The drum joins a turning hub to a horizontal light tube. It carries 1 N m of weight moment and up to 1 N m of drive torque. If the arm runs into an end stop, a rubber buffer takes 1.6 J over about 5.4 mm at R70: 2 × 1.6 / 0.0054 = 590 N, or about 41 N m for a moment. Depths are from the hub's lower face; x runs from the axis along the tube.

- Hub: face Ø92 to Ø122; pilot Ø91.96, 2.5 long; six M4, R52.5, from 30°; Ø4 dowel, 4 proud, R52.5, 120°.
- Tube: Ø38, centre 24 deep. It is laid in from below, with a Ø3 pin in its top at x = 88.
- Tube's cap: needs a face 20 deep, from which its flanges stay 0.15 open so that it grips the tube; M3 at x = 66, 98 and 120, y = ±24.
- Tube's inner end and a mirror cell: need Ø90 clear about the axis.
- Counterweight: half ring behind, bore Ø122.1; its foot bears 20 deep with M4 at R54, 135°, 180° and 225°.

Temperature −15 to +25 °C. Three a year.

Ring and saddle are one block of aluminium 6061-T6, so no extra joint lies between hub and tube. The ring is Ø122 with a 92 mm bore and 20 mm high, as its neighbours ask.

The saddle runs out to 130 mm and supports the tube over 84 mm, more than two diameters. The 1 N m moment then makes a couple of only 1 / 0.084 = 12 N. The end stop's 41 N m press sideways on the trough's two halves, whose middles lie 42 mm apart: 41 / 0.042 = 980 N, which is 1.6 N/mm² on half the trough's length and its 15 mm high flank. The six hub screws, at 2.5 kN each and a friction of 0.15, hold 6 × 2500 × 0.15 × 0.0525 = 118 N m. Over the tube 5 mm of metal remain, enough for the pin's 3.6 mm press fit. The saddle tapers to 57 mm wide and has 12 mm bevels, which take off weight where the trough needs no support.

The hub screws' heads sink 8.5 mm, so the counterweight's foot can pass over them. The dowel sits in a radial slot, since the pilot already centres the drum.

Outline, trough and holes are milled from below; seat, bore and bevels from above. The 4.2 mm blends suit an 8 mm cutter.

CAD program (CadQuery, mm):

```python
"""Drum. z = 0 is the tube's centre line and z points up; the hub's lower face, from which the brief counts depths, is at z = 24."""

from math import atan2, cos, degrees, radians, sin
import cadquery as cq


def polar(r, angle):
    return r * cos(radians(angle)), r * sin(radians(angle))


def circle_of(r, count, first=0):
    return [polar(r, first + 360 * k / count) for k in range(count)]


POST_D = 2.184  # 2-56 UNC, a thread that the drum does not have
PITCH = {POST_D: 0.454, 2.5: 0.45, 3: 0.5, 4: 0.7, 5: 0.8}
CLEAR = {POST_D: 2.35, 2.5: 2.9, 3: 3.4, 4: 4.5, 5: 5.5}
CBORE = {2.5: 4.8, 3: 6, 4: 8}
BIG_PIN = (4, 8)
SMALL_PIN = (3, 6)
SLIP, PRESS = 0.02, 0.02  # a dowel's loose hole or slot is so much over, its tight hole so much under
DOWEL_FLOAT = 0.6  # beside a pilot a dowel only clocks, in a radial slot that is so much longer than wide
DOWEL_DEPTH = 4.5
DRUM_R, DRUM_BOTTOM, DRUM_TOP = 61, 4, 24
DRUM_BORE_R = 46
DRUM_SCREWS = circle_of(52.5, 6, 30)
DRUM_SINK = 8.5
DRUM_DOWEL = polar(52.5, 120)
SADDLE_END, SADDLE_HALF, SADDLE_TAPER, SADDLE_BEVEL = 130, 28.5, 1 / 6, 12
SADDLE_BLEND, BEVEL_BLEND = 4.2, 3  # where the saddle meets the drum
CLAMP_SCREWS, CLAMP_TAP = [(x, y) for y in (-24, 24) for x in (66, 98, 120)], 7
ROLL_PIN_X, ROLL_PIN_DEPTH = 88, 3.6
FOOT_TAP = 9
FOOT_SCREWS = [polar(54, 180 + a) for a in (-45, 0, 45)]
TUBE_R = 19


def drilled(body, points, z, d, depth):
    """Holes that go up from z."""
    return body.cut(cq.Workplane("XY", origin=(0, 0, z)).pushPoints(points).circle(d / 2).extrude(depth))


def counterbored(body, points, z, size, sink, depth):
    body = drilled(body, points, z, CLEAR[size], depth)
    return drilled(body, points, z, CBORE[size], sink)


def blind_tapped(body, points, z, size, length):
    body = drilled(body, points, z, size, length)
    return drilled(body, points, z, size - PITCH[size], length + 2 * PITCH[size])


def blind_reamed(body, points, z, d, depth):
    body = drilled(body, points, z, d, depth)
    return drilled(body, points, z, d - 0.2, depth + 0.5)


def saddle_half(x):
    return SADDLE_HALF + (SADDLE_END - x) * SADDLE_TAPER


def drum_blank():
    height = DRUM_TOP - DRUM_BOTTOM
    base = cq.Workplane("XY", origin=(0, 0, DRUM_BOTTOM))
    saddle = (
        base.polyline([(0, -saddle_half(0)), (SADDLE_END, -SADDLE_HALF), (SADDLE_END, SADDLE_HALF), (0, saddle_half(0))])
        .close()
        .extrude(height)
    )
    return base.circle(DRUM_R).extrude(height).union(saddle).edges("|Z").edges("<X").fillet(SADDLE_BLEND)


def bevel_plane():
    """The saddle's bevel on the +y side, from the outer end of its lower edge."""
    side = cq.Vector(SADDLE_TAPER, 1, 0).normalized()
    return cq.Plane(
        origin=(SADDLE_END, SADDLE_HALF, DRUM_TOP - SADDLE_BEVEL),
        xDir=(1, -SADDLE_TAPER, 0),
        normal=side + cq.Vector(0, 0, 1),
    )


def bevel_room():
    return (
        cq.Workplane("XY")
        .box(110, 60, 44)
        .translate((DRUM_R + 25, 40, DRUM_TOP))
        .intersect(cq.Workplane(bevel_plane()).rect(400, 400).extrude(200))
        .cut(cq.Workplane("XY").circle(DRUM_R).extrude(100, both=True))
        .edges("%ELLIPSE")
        .fillet(BEVEL_BLEND)
    )


room = bevel_room()
drum = (
    drum_blank()
    .cut(room)
    .cut(room.mirror("XZ"))
    .cut(cq.Workplane("XY").circle(DRUM_BORE_R).extrude(DRUM_TOP))
    .cut(cq.Workplane("YZ").circle(TUBE_R).extrude(SADDLE_END))
)
drum = counterbored(drum, DRUM_SCREWS, DRUM_BOTTOM, 4, DRUM_SINK, DRUM_TOP - DRUM_BOTTOM)
drum = drum.cut(
    cq.Workplane("XY", origin=(0, 0, DRUM_TOP))
    .center(*DRUM_DOWEL)
    .slot2D(DOWEL_FLOAT + BIG_PIN[0] + SLIP, BIG_PIN[0] + SLIP, degrees(atan2(DRUM_DOWEL[1], DRUM_DOWEL[0])))
    .extrude(-DOWEL_DEPTH)
)
drum = blind_tapped(drum, FOOT_SCREWS, DRUM_BOTTOM, 4, FOOT_TAP)
drum = blind_tapped(drum, CLAMP_SCREWS, DRUM_BOTTOM, 3, CLAMP_TAP)
drum = blind_reamed(drum, [(ROLL_PIN_X, 0)], TUBE_R - 1, SMALL_PIN[0] - PRESS, ROLL_PIN_DEPTH + 1)

result = drum
```
